A gas spring holds up the lid of a warehouse robot. At each end its ball stud is screwed through a wall of 2 mm aluminium sheet, which is too thin for a thread. Design what receives the stud behind the wall.

Take the stud's axis as datum. The stud is M6 and reaches 8 mm past the wall's inner face. The ball sits up to 29 mm outside the wall. The spring is rated at 150 N extended; with the lid shut it is compressed and pushes with about 200 N, within 18° of horizontal. With the lid open it pushes the lower stud almost straight down, and the upper one upward at 27° to the lower edge of its wall. Nobody can get a spanner behind the wall when the stud is tightened.

At the upper end the flat area inside is 68 mm wide and 48 mm high, with corners of 8 mm radius; the stud lies 7 mm above its lower edge and 20 mm from the nearer side. At the lower end the sheet bends 15 mm below the stud. One design should serve both ends: 1,000 a year.

The stud puts 200 N x 29 mm = 5.8 N·m into a 2 mm wall, so the thread needs a broad foot as well as depth. I use a 30 mm square of 6061-T6, 10 mm thick, sawn from flat bar and tapped M6 right through. All 8 mm of the stud's reach is engaged.

With the lid shut the force is nearly horizontal, so the plate tips about its side edges. These are 15 mm from the thread, and the edge presses on the wall with about 5,800/15 = 390 N. With the lid open the moment is at most 150 N x 29 mm = 4.4 N·m. The lower plate then bears on its top edge, 24 mm from the thread, with 180 N. The upper one bears on its bottom edge, 6/sin 27° = 13 mm away along the force, with at most 330 N. So the shut lid is the worst case.

The thread sits 6 mm from the lower edge, not in the middle. That keeps the plate on the flat area at the upper end, where only 7 mm is free below the stud, and clear of the bend at the lower end. One corner of the plate clears the flat area's rounded corner by only 0.4 mm, so the plate must be bonded on square. The plate is bonded to the wall before the stud goes in, so it can't turn.

The model, in build123d:

```python
"""Backing plate. The origin is on the stud's axis at the wall's inner face; x points up the wall, z away from it."""

from collections import namedtuple
from functools import cache
from build123d import *

BACKING_SIZE = (30, 30, 10)
BACKING_EDGE = 6
PITCH = {3: 0.5, 4: 0.7, 5: 0.8, 6: 1, 8: 1.25, 16: 2}
CLEARANCE = {3: 3.4, 4: 4.5, 5: 5.5, 6: 6.6, 8: 9, 16: 17}
SUNK_HEAD = 2.24  # ISO 10642, times d
Z = Vector(0, 0, 1)
ON = (Align.CENTER, Align.CENTER, Align.MIN)
BOTH = (-1, 1)
Holes = namedtuple("Holes", "kind size points along depth")


def tap_drill(size, depth):
    """Diameter and depth of the hole that a blind thread is cut in."""
    return round(size - PITCH[size], 1), depth + 3 * PITCH[size]


def ream_drill(size, depth):
    """Diameter and depth of the hole that a dowel's blind seat is reamed in."""
    return size - 0.3, depth + 2


BLIND_DRILLS = {"blind": tap_drill, "dowel": ream_drill}


@cache
def hole_shape(kind, size, depth):
    d = CLEARANCE[size] if kind in ("clear", "sunk") else size
    mouth = [(SUNK_HEAD * size, 0), (d, (SUNK_HEAD * size - d) / 2)] if kind == "sunk" else [(d, 0)]
    floor = [(0, depth)]
    if kind in BLIND_DRILLS:
        core, deep = BLIND_DRILLS[kind](size, depth)
        floor = [(core, depth), (core, deep), (0, deep)]
    with BuildPart() as hole:
        turn([(0, 0), *mouth, (d, depth), *floor])
    return hole.part


def drill(*patterns):
    """Cuts patterns of holes into the part that is being built."""
    add([Plane(at, z_dir=holes.along) * hole_shape(holes.kind, holes.size, holes.depth) for holes in patterns for at in holes.points], mode=Mode.SUBTRACT)


def chamfered(profile):
    """The corners (r, z) of a turned profile, given as (diameter, z) or (diameter, z, chamfer)."""
    corners, points = [], [Vector(p[0] / 2, p[1]) for p in profile]
    for k, point in enumerate(points):
        ends = [point + (points[(k + step) % len(points)] - point).normalized() * profile[k][2] for step in BOTH] if len(profile[k]) > 2 else [point]
        corners += [(end.X, end.Y) for end in ends]
    return corners


def turn(profile):
    """Revolves a turned profile about z, into the part that is being built."""
    with BuildSketch(Plane.XZ) as section:
        Polygon(*chamfered(profile), align=None)
    revolve(section.sketch, Axis.Z)


BACKING_HOLES = Holes("tap", 6, [(0, 0, 0)], Z, BACKING_SIZE[2])
size = BACKING_SIZE
edge = BACKING_EDGE
thread = BACKING_HOLES

with BuildPart() as plate:
    with Locations((size[0] / 2 - edge, 0)):
        Box(*size, align=ON)
    drill(thread)

result = plate.part
```
